- Grips a welding torch on a robot's bracket; the torch must come out and go back to the same place.
- Datum: torch axis at the shoulder of its plastic jacket; z toward the nozzle, x away from the robot's flange.
- Jacket: 40 mm across, free from z 0 to 32, where a nut begins. A keyway 4 mm wide and 3.5 mm deep faces −x, from z 8 on.
- Bracket: flat face at x −34, 40 mm wide. At z 13 it has holes for two M5 countersunk screws at y ±11, and a reamed 4 mm hole between them.
- The hose may pull with 100 N, 133 mm from the middle of the grip.
- Spatter; one hex key for changing torches.
- 400 a year.

The pull of the hose tilts the torch with 100 × 0.133 = 13.3 N m. Over a grip 25 mm long, between the bore's lead-ins, on a 40 mm jacket the edge pressure is about 6 × 13 300 / (40 × 25²) = 3.2 MPa, which plastic bears. So the clamp is 26 mm long and ends 6 mm short of the nut.

It is one block of 6061-T6, milled, bored to 40 mm and slit by 2 mm on the side away from the bracket. One M6 screw through two ears closes it. The block is 58 mm wide, so 9 mm of wall beside the bore bends as the slit closes. The screw's head is 10 mm across and centred at x 30, so it reaches in to x 25, but the 7 mm rounding at the ear's root runs out to x 27.2 and would stand 0.36 mm proud under the head's edge. So the ear has a spot face 11 mm across and 0.5 mm deep round the screw's hole, which takes the rounding away there and lets the head sit flat. The bore has a 0.5 mm lead-in at both ends: the jacket comes in at z 0, and when the torch is taken out, its last 6 mm are drawn back in at the nozzle's end.

Toward the bracket 14 mm of metal remain on the centre line, and more at y ±11, where the two M5 threads go 10 mm deep. Between them a 4 mm hole runs right through to the bore. One dowel pressed in there does two jobs: its outer end locates the clamp on the bracket, and its inner end runs in the jacket's keyway and sets the torch's angle.

CAD program (CadQuery, mm):

```python
"""Torch clamp."""

import cadquery as cq

LEAD_IN = 0.5
PRESS = 0.02
PITCH = {5: 0.8}
CLEAR = {6: 6.6}

TORCH_X = 115
TORCH_D = 40
TORCH_CLAMP_T = 26
BRACKET_W = 40
BRACKET_X = 81
TORCH_KEY = 4
CLAMP_AF, CLAMP_EAR, CLAMP_SLIT = 58, 37, 2
# x, y, corner radius
TORCH_CLAMP_OUTLINE = [(BRACKET_X - TORCH_X, -BRACKET_W / 2, 1), (-12, -CLAMP_AF / 2, 3), (12, -CLAMP_AF / 2, 3), (24, -15, 7), (CLAMP_EAR, -15, 2),
                       (CLAMP_EAR, 15, 2), (24, 15, 7), (12, CLAMP_AF / 2, 3), (-12, CLAMP_AF / 2, 3), (BRACKET_X - TORCH_X, BRACKET_W / 2, 1)]

clamp = cq.Workplane("XY").polyline([(x, y) for x, y, r in TORCH_CLAMP_OUTLINE]).close().extrude(TORCH_CLAMP_T)
for x, y, r in TORCH_CLAMP_OUTLINE:
    clamp = clamp.edges(cq.selectors.NearestToPointSelector((x, y, TORCH_CLAMP_T / 2))).fillet(r)

# the bore, with a lead-in at both ends
clamp = (
    clamp.faces(">Z").workplane(origin=(0, 0, 0)).hole(TORCH_D)
    .edges(cq.selectors.RadiusNthSelector(-1)).chamfer(LEAD_IN)
)

slit = cq.Workplane("XY").box(CLAMP_EAR + 1, CLAMP_SLIT, TORCH_CLAMP_T, centered=(False, True, False))
clamp = clamp.cut(slit)

# bracket: blind M5 threads, 10 deep, with their pilot holes
bracket_face = (BRACKET_X - TORCH_X, 0, TORCH_CLAMP_T / 2)
pilot_r = (5 - PITCH[5]) / 2
pilot_depth = 10 + 2 * PITCH[5]
bracket = (
    cq.Workplane("XY", origin=bracket_face)
    .polyline([(0, 0), (0, 5 / 2), (10, 5 / 2), (10, pilot_r), (pilot_depth, pilot_r), (pilot_depth + 0.6 * pilot_r, 0)])
    .close()
    .revolve(360, (0, 0), (1, 0))
)
clamp = clamp.cut(bracket.translate((0, -11, 0))).cut(bracket.translate((0, 11, 0)))

# key: the hole that a dowel is pressed into
key = (
    cq.Workplane("YZ", origin=bracket_face)
    .circle((TORCH_KEY - PRESS) / 2)
    .extrude(TORCH_X - BRACKET_X - TORCH_D / 2 + 0.5)
)
clamp = clamp.cut(key)

# the spot face is 0.5 deep; its cut starts 1 outside the ear, to take the root's rounding too
pinch_face = cq.Workplane("XZ", origin=(30, -16, TORCH_CLAMP_T / 2))
pinch = pinch_face.circle(CLEAR[6] / 2).extrude(-(16 - CLAMP_SLIT / 2))
spot_face = pinch_face.circle(11 / 2).extrude(-1.5)
clamp = clamp.cut(pinch).cut(spot_face)

# pinch thread
pinch_thread = (
    cq.Workplane("XZ", origin=(30, 15, TORCH_CLAMP_T / 2))
    .circle(6 / 2)
    .extrude(15 - CLAMP_SLIT / 2)
)
clamp = clamp.cut(pinch_thread)

result = clamp
```
